Closes the drive end of an enclosed motor and centres its shaft in the stator, where the rotor has only 0.3 mm of air round it.

Measured outward from the joint with the housing:
- Housing: 97 mm bore; three M5 threads on a 111 mm circle, at 30°, 150° and 270°, with 90° at the top. Their lugs are 12 mm wide and reach to radius 61 mm; the upper two point sideways, the third down.
- Ball bearing 35 mm outside, 11 mm wide, at 6 to 17 mm. It must be held both ways.
- Shaft circlip just outside the bearing, sweeping 22 mm diameter and fitted from outside.
- Shaft seal 28 mm outside, 7 mm wide, at 20 to 27 mm.
- Shaft shoulder at 28 mm; nothing may stand beyond it.
- Coil ends inside the housing reach to 3.7 mm short of the joint, out to radius 44.3 mm.

Bearing loads: 366 N radial, 258 N outward, 200 N inward. Hosed down, -20 to 40 °C. 30,000 a year.

Concentricity decides this part. Spigot and bearing pocket are turned in one chucking, so their errors do not add up. The blank is die cast in A380, which gives the dished shape, lugs and ribs at once.

The spigot is 96.95 mm, 0.05 mm under the housing bore, and 4 mm long. It is a thin ring that passes outside the coil ends.

Outward thrust goes into the pocket floor, a 3 mm wall with a 25 mm hole that lets the shaft circlip through. Inward thrust goes to a bore circlip in a 37 x 1.6 mm groove. Its face of about 113 mm² sees 200 / 113 = 1.8 MPa.

The end wall is about 3 mm, the side wall nearly 4 mm. Six inner ribs tie the bearing hub to the rim, three of them in line with the screws. The seal seat has a 20° lead-in. The three screws, 120° apart, would allow three positions, but the lugs line up with the housing's in only one, so a low crest marks the top.

The part in CadQuery (millimetres):

```python
"""Drive shield."""

from math import radians, sin, tan
import cadquery as cq

DRAFT, CORE_DRAFT, STOCK, WALL = 1.5, 3, 0.5, 3
BARREL_R = 51.5
DRIVE_BORE = 97
LUG_ANGLE = 30
LUG_CIRCLE = 111
LUG_REACH = 61
LUG_W = 12
SHIELD_H, SHIELD_LUG_H, RIM_R, RIM_H, CUP_R, BOSS_R = 27, 14, 52, 6, 50, 17
CREST_W, CREST_L, CREST_H = 8, 16, 0.8
SPIGOT_H, SPIGOT_PLAY, HUB_R, HUB_Z, POCKET_Z = 4, 0.05, 21, 1, 17
BEARING_OD = 35
BEARING_W = 11
SEAL_OD = 28
SEAL_W = 7
SEAL_Z, SEAL_STOP_D, SEAL_LEAD = SHIELD_H - SEAL_W, 25, 0.8
BEARING_Z = POCKET_Z - BEARING_W
BORE_GROOVE_D = 37
BORE_GROOVE_W = 1.6


def slope(degrees):
    return tan(radians(degrees))


def rounded_outline(points, radii):
    """Sketches a polygon; radii rounds its corners, by their index."""
    outline = cq.Sketch().polygon([*points, points[0]])
    for index, radius in radii.items():
        corner = cq.selectors.NearestToPointSelector((*points[index], 0))
        outline = outline.reset().vertices(corner).fillet(radius)
    return outline.reset()


def turned(points, radii=None):
    """Revolves an outline of (r, z) about Z."""
    outline = rounded_outline(points, radii or {})
    return cq.Workplane("XZ").placeSketch(outline).revolve(360, (0, 0, 0), (0, 1, 0))


def ring(outside, inside, z0, z1):
    return turned([(inside / 2, z0), (outside / 2, z0), (outside / 2, z1), (inside / 2, z1)])


def level(z, x=0, y=0):
    return cq.Workplane("XY", origin=(x, y, z))


def boss(top, diameter, height, taper=CORE_DRAFT):
    """A drafted boss, or with a negative taper a core pin, that hangs below the top at each lug."""
    return (
        level(top - height)
        .polarArray(LUG_CIRCLE / 2, LUG_ANGLE, 360, 3)
        .circle(diameter / 2 + height * slope(taper))
        .extrude(height, taper=taper)
    )


def fin(place, tip, thickness, height):
    """The section of a lug, which narrows towards its tip to match the housing's."""
    top = thickness / 2
    foot = top + height * slope(DRAFT)
    return [(place - foot, tip - height), (place + foot, tip - height), (place + top, tip),
            (place - top, tip), (place - foot, tip - height)]


def lug_outlines():
    height = LUG_CIRCLE / 2 * sin(radians(LUG_ANGLE))
    lugs = cq.Sketch()
    for side, place in ((90, height), (180, 0), (270, -height)):
        turn = cq.Location((0, 0, 0), (0, 0, 1), side)
        lugs = lugs.push([turn]).polygon(fin(place, LUG_REACH + 1, LUG_W, 30)).reset()
    return (
        lugs.circle(LUG_REACH, mode="i")
        .reset()
        .vertices()
        .filter(lambda v: v.Center().Length > LUG_CIRCLE / 2)
        .fillet(1.5)
        .reset()
        .circle(BARREL_R - 3, mode="s")
        .reset()
    )


def within(points):
    """The solid between Z and a line of (r, z)."""
    return turned([(0, points[0][1]), *points, (0, points[-1][1])])


def shield_casting(bore, pocket_z):
    spigot, pocket, seal, stop = bore / 2, BEARING_OD / 2, SEAL_OD / 2, SEAL_STOP_D / 2
    shield = turned(
        [(RIM_R, -STOCK), (RIM_R - 0.3, RIM_H), (CUP_R, RIM_H + 1), (CUP_R - 1, SHIELD_H - 4.5), (BOSS_R + 1.5, SHIELD_H - 2),
         (BOSS_R, SHIELD_H), (seal - 0.3, SHIELD_H), (seal - 0.7, SEAL_Z + STOCK), (stop - 0.6, SEAL_Z + STOCK),
         (stop - 0.3, pocket_z - STOCK), (pocket - 1, pocket_z - STOCK), (pocket - 0.3, HUB_Z), (HUB_R, HUB_Z),
         (HUB_R + 0.8, SHIELD_H - 2.3 - WALL), (spigot - 3, SHIELD_H - 4.2 - WALL), (spigot - 2, -SPIGOT_H),
         (spigot + 0.3, -SPIGOT_H), (spigot + 0.6, -STOCK)],
        radii={1: 1, 3: 3.5, 4: 1, 5: 0.8, 13: 1.5, 14: 1.5},
    )
    for amount, taper in ((-7, CORE_DRAFT), (1, 0)):  # ribs
        shield = shield.union(
            level(SHIELD_H - 6)
            .polarArray((HUB_R + spigot) / 2 - 1, LUG_ANGLE, 360, 6)
            .rect(spigot - HUB_R - 1, 2.8)
            .extrude(amount, taper=taper)
        )
    shield = shield.cut(boss(SHIELD_H, 13.5, SHIELD_H - SHIELD_LUG_H, -CORE_DRAFT))
    shield = shield.union(level(-STOCK).placeSketch(lug_outlines()).extrude(SHIELD_LUG_H + STOCK, taper=DRAFT))
    # a low crest marks the top
    crest = (
        level(RIM_H, 0, CUP_R + CREST_H - 2)
        .placeSketch(cq.Sketch().rect(CREST_W, 4).vertices().fillet(1.6).reset())
        .extrude(CREST_L, taper=DRAFT)
        .faces(">Z")
        .edges()
        .fillet(1)
    )
    return shield.union(crest).cut(boss(SHIELD_LUG_H, 5.5, SHIELD_LUG_H + STOCK, 2))


def bearing_pocket(pocket_z):
    """(r, z) of the pocket, H7, and of the wall between it and the seal, from the inside."""
    pocket, stop = BEARING_OD / 2, SEAL_STOP_D / 2
    return [(pocket + 1, HUB_Z - 0.5), (pocket, HUB_Z + 0.5), (pocket, pocket_z), (stop, pocket_z), (stop, SEAL_Z)]


SEAL_SEAT = [(SEAL_OD / 2, SEAL_Z), (SEAL_OD / 2, SHIELD_H - SEAL_LEAD), (SEAL_OD / 2 + SEAL_LEAD * slope(20), SHIELD_H)]


def machined_shield(bore, pocket_z):
    return (
        shield_casting(bore, pocket_z)
        .cut(ring(140, bore - SPIGOT_PLAY, -SPIGOT_H - 1, 0))
        .cut(within(bearing_pocket(pocket_z) + SEAL_SEAT))
    )


result = machined_shield(DRIVE_BORE, POCKET_Z).cut(ring(BORE_GROOVE_D, 0, BEARING_Z - BORE_GROOVE_W, BEARING_Z))
```
